This is the floor of the pod on top of the mower's blade lift. Datum: x right, y forward from the drive axle, z up from the floor's underside.

Below, at z 0, are M4 threads at (±30,230) and (±27,139). A rubber bellows closes against the underside, inside x ±52, y 115 to 253; its clamp has M3 threads at (±12,120), (±12,248), (±46.5,157) and (±46.5,211). Above, a cap fits over the floor, 110 wide inside, y 84.9 to 261.1. Its three 2.9 screws sit at (±20,117) and (0,219), seat z 16. A foam strip, 3 wide, lies at z 4 along x ±51, y 89 and 257.

A 25 mm motor stands up through the floor at (0,139). Leads, already connected, rise at (±31,159); one goes down again at (0,196). A radio, 28 x 48, sits at (-28,196).

Someone may lift the mower by the pod: 160 N. Yearly: 4,000.

Since the leads are connected before the floor goes on, separate holes won't do. One window takes the motor, widens to x ±40 where the leads rise, and runs forward to the place where the blade motor's lead goes down. The floor is simply laid over them.

The plate is 4 mm thick, in PA6-GF30. Four M4 screws carry the lift of 160 N, 40 N each; under a 7 mm head that is about 2 MPa on the plastic. Eight smaller holes let the clamp's screws pull the bellows against the flat underside.

A rim 3 mm high runs round the edge. Outside, it centres the cap with about 0.4 mm of play, and inside, it guides the foam strip. Three posts, 12 mm tall, take the cap's screws.

All of this draws along z, so the mould has two plates and no slides.

The model, in CadQuery:

```python
"""Pod base. Here z runs up from the ground: the floor's underside, the brief's z 0, lies at POD_Z."""

import math
import cadquery as cq

WALL = 3
HULL = 4
DRAFT = 1.5
CLEAR = 4.6
SMALL_PILOT, SMALL_CLEAR, SMALL_BOSS = 2.3, 3.3, 6  # pilot and boss for tapping screws 2.9, clearance for the clamp's M3
BLADE_Y = 200
CUP_SCREW = 30
LIFT_Y = 139
GUIDE_X = 27
BELLOWS = [(52, 115, 18), (52, 253, 18)]
CLAMP_SCREWS = [(x, s * y) for s in (1, -1) for x, y in ((12, 64), (46.5, 27))]  # in one half, from the middle of the bellows
POD_Z = 249
POD = [(58, 82, 18), (58, 264, 20)]
POD_SCREWS, POD_SCREW_Z = [(20, 117), (-20, 117), (0, 219)], 265
POD_WINDOW = [(14, 125, 13), (14, 149, 2), (40, 149, 6), (40, 168, 6), (2, 210, 8), (-10, 200, 6), (-10, 168, 3), (-40, 168, 6), (-40, 149, 6), (-14, 149, 2), (-14, 125, 13)]  # lift motor and laid leads come up through it


def tan(degrees):
    return math.tan(math.radians(degrees))


def both(half):
    """The whole of a symmetric outline."""
    return [*half, *[(-x, y, r) for x, y, r in reversed(half) if x]]


def outline(corners, inset=0, z=0):
    """A wire at height z through rounded corners, drawn in by inset."""
    arcs = []
    for before, here, after in zip(corners[-1:] + corners[:-1], corners, corners[1:] + corners[:1]):
        p = cq.Vector(*here[:2])
        a, b = (p - cq.Vector(*before[:2])).normalized(), (cq.Vector(*after[:2]) - p).normalized()
        turn, na, nb = math.atan2(a.cross(b).z, a.dot(b)), cq.Vector(-a.y, a.x), cq.Vector(-b.y, b.x)
        p = p + (na + nb) * (inset / (1 + na.dot(nb)))
        r = max(here[2] - math.copysign(1, turn) * inset, 0.4)
        run = r * math.tan(abs(turn) / 2)
        centre = p - a * run + na * math.copysign(r, turn)
        arcs.append((p - a * run, centre + (p - centre).normalized() * r, p + b * run))
    last = arcs[-1][2]
    path = cq.Workplane("XY", origin=(0, 0, z)).moveTo(last.x, last.y)
    for start, middle, end in arcs:
        path = path.lineTo(start.x, start.y).threePointArc((middle.x, middle.y), (end.x, end.y))
    return path.close().val()


def drafted(corners, z0, z1, inset=0, draft=DRAFT):
    """An outline extruded from z0 to z1, narrowing by its draft."""
    wires = [outline(corners, inset, z0), outline(corners, inset + abs(z1 - z0) * tan(draft), z1)]
    return cq.Workplane(obj=cq.Solid.makeLoft(wires, True))


def post(x, y, z0, z1, d, draft=0.6):
    """A round boss or cored hole from its root z0 to its end z1, where it is d across."""
    height = abs(z1 - z0)
    return cq.Solid.makeCone(d / 2 + height * tan(draft), d / 2, height, cq.Vector(x, y, z0), cq.Vector(0, 0, z1 - z0))


def pilot(x, y, z0, z1, d):
    """A cored hole for a tapping screw, d across at its mouth z0."""
    return post(x, y, z0, z1, d - 2 * abs(z1 - z0) * tan(0.52), 0.52)


def pins(points, d):
    """Round holes through the floor."""
    return cq.Workplane("XY", origin=(0, 0, POD_Z)).pushPoints(points).circle(d / 2).extrude(HULL)


CUP_SCREWS, GUIDES = [(s * CUP_SCREW, BLADE_Y + CUP_SCREW) for s in (1, -1)], [(s * GUIDE_X, LIFT_Y) for s in (1, -1)]
POD_FLOOR, BELLOWS_Y = POD_Z + HULL, sum(y for _, y, _ in BELLOWS) / 2
BELLOWS_SCREWS = [(s * x, BELLOWS_Y + y) for s in (1, -1) for x, y in CLAMP_SCREWS]

base = drafted(both(POD), POD_Z, POD_FLOOR + 3, WALL + 0.3, 2)
base = base.cut(drafted(both(POD), POD_FLOOR + 3, POD_FLOOR, WALL + 2.3))
for x, y in POD_SCREWS:
    base = base.union(cq.Workplane(obj=post(x, y, POD_FLOOR, POD_SCREW_Z, SMALL_BOSS + 0.6)))
base = base.cut(drafted(POD_WINDOW, POD_FLOOR, POD_Z))
base = base.cut(pins(CUP_SCREWS + GUIDES, CLEAR)).cut(pins(BELLOWS_SCREWS, SMALL_CLEAR))
for x, y in POD_SCREWS:
    base = base.cut(cq.Workplane(obj=pilot(x, y, POD_SCREW_Z, POD_SCREW_Z - 12, SMALL_PILOT)))

result = base
```
